An upright shaft carries a toy's drive down through the middle of a swivel. Heights are from the deck's top face.

- At the top sits a nylon crown gear with a hub 4.6 mm across and 3.6 mm long, its back at +2.9 mm.
- At the bottom sits an acetal pinion, 3.6 mm long with a root diameter of 4.1 mm, its upper face at -7.2 mm. Both gears are bored to suit the shaft.
- Between them the shaft runs in a greased ABS bore of 3.2 mm, from -5.7 to +2.9 mm, and passes a 3.2 mm hole in the turret.
- The distance between the gears sets the turret's float, so it must come out right without measuring at assembly.
- Torque 16 N mm at stall; about 450 rpm.
- Nothing may project beyond the gears.
- Make 50,000 a year.

The float depends on where the gears stop, so the shaft itself has to stop them. I make the middle 3.0 mm in diameter, to run in the 3.2 mm bores, and reduce both ends to 2.0 mm. That leaves two shoulders 10.1 mm apart, and each gear is pressed home against one.

The pinion settles the end size. Inside its 4.1 mm root, a 2 mm seat leaves about 1 mm of plastic; keeping the full 3 mm would leave only 0.55 and could split it. Torsion at the thin ends is 16 / 1.57 = 10 MPa, very little for steel.

Each end is 3.6 mm long, flush with its gear, so the shaft is 17.3 mm overall. Both ends are alike and it can't go in upside down. C10C wire is soft enough for both ends to be reduced in the heading dies. The tips have 0.3 mm chamfers to enter the gears.

Smooth seats would hold only by 0.05 mm of squeeze in 1.95 mm gear bores. Plastic creeps and moulded bores vary by nearly as much, so a gear could slip at stall. Each seat therefore has a straight knurl, 2.15 mm over the crests: 12 ridges, 0.075 mm high, that bite into the plastic. At stall they press on it with 16 / 1.04 = 15 N, over 12 x 2.7 x 0.075 = 2.4 mm², which is about 6 MPa and little for nylon or acetal. The knurls are rolled on after heading. They stop short of the shoulders, to leave the rolling dies room, and their ends are ramped so that they don't shave the bores.

The part in CadQuery (millimetres):

```python
"""Drive shaft, upright. Its lower end is z = 0, 10.8 mm below the deck's top face."""

from math import sqrt
import cadquery as cq

WALL = 1.2
LEAD_IN = 0.3
SHAFT_D = 2.0
JOURNAL_D = 3.0  # the middle of the shaft
KNURL_D, KNURL_W, KNURL_RIDGES = 2.15, 0.1, 12  # over the crests, width of a ridge, ridges on each seat
DECK_Z = 23.5  # top face
MODULE = 0.5
MOTOR_PINION = (8, 0.35, 2.55, 1.58)
SPUR = (28, -0.35, 7.3, 6.25)
CROWN_ROOT = 3.2
MOTOR_Y = 5.4
MOTOR_Z = 14.5
COUNTER_Z = MOTOR_Z - sqrt((MODULE * (SPUR[0] + MOTOR_PINION[0]) / 2) ** 2 - MOTOR_Y**2)  # axis of the gear that drives the crown, above the deck
CROWN_SEAT = COUNTER_Z - CROWN_ROOT - WALL
SHAFT_END_L, SHAFT_FLOAT = 3.6, 0.3  # each gear is pressed to its shoulder, flush with the shaft's end; the lower pinion keeps the turret on
WHEEL_D = 18.5
AXLE_Z = WHEEL_D / 2
BOX_CEILING = 7.35
LOWER_PINION_TOP = AXLE_Z + BOX_CEILING - SHAFT_FLOAT  # above the floor
DRIVE_SHAFT_L = DECK_Z + CROWN_SEAT - LOWER_PINION_TOP + 2 * SHAFT_END_L


def stepped_profile(length, end):
    """A journal whose two ends are reduced to seats, each with a shoulder."""
    r, journal, corner = SHAFT_D / 2, JOURNAL_D / 2, 0.1
    half = [(0, 0), (r - LEAD_IN, 0), (r, LEAD_IN), (r, end), (journal - corner, end), (journal, end + corner)]
    return [*half, *[(x, length - z) for x, z in half[::-1]]]


profile = stepped_profile(DRIVE_SHAFT_L, SHAFT_END_L)

# A ridge of the lower seat's knurl, rooted inside the seat and ramped at both ends; its flanks are drawn square
crest, root = KNURL_D / 2, SHAFT_D - KNURL_D / 2
low, high, ramp = LEAD_IN, SHAFT_END_L - LEAD_IN, crest - root
ridge = (
    cq.Workplane("XZ")
    .polyline([(root, low), (crest, low + ramp), (crest, high - ramp), (root, high)])
    .close()
    .extrude(KNURL_W / 2, both=True)
)

piece = cq.Workplane("XZ").polyline(profile).close().revolve(360, (0, 0, 0), (0, 1, 0))
for z in (0, DRIVE_SHAFT_L - SHAFT_END_L):  # both seats
    for i in range(KNURL_RIDGES):
        angle = (i + 0.5) * 360 / KNURL_RIDGES
        piece = piece.union(ridge.rotate((0, 0, 0), (0, 0, 1), angle).translate((0, 0, z)))

result = piece
```
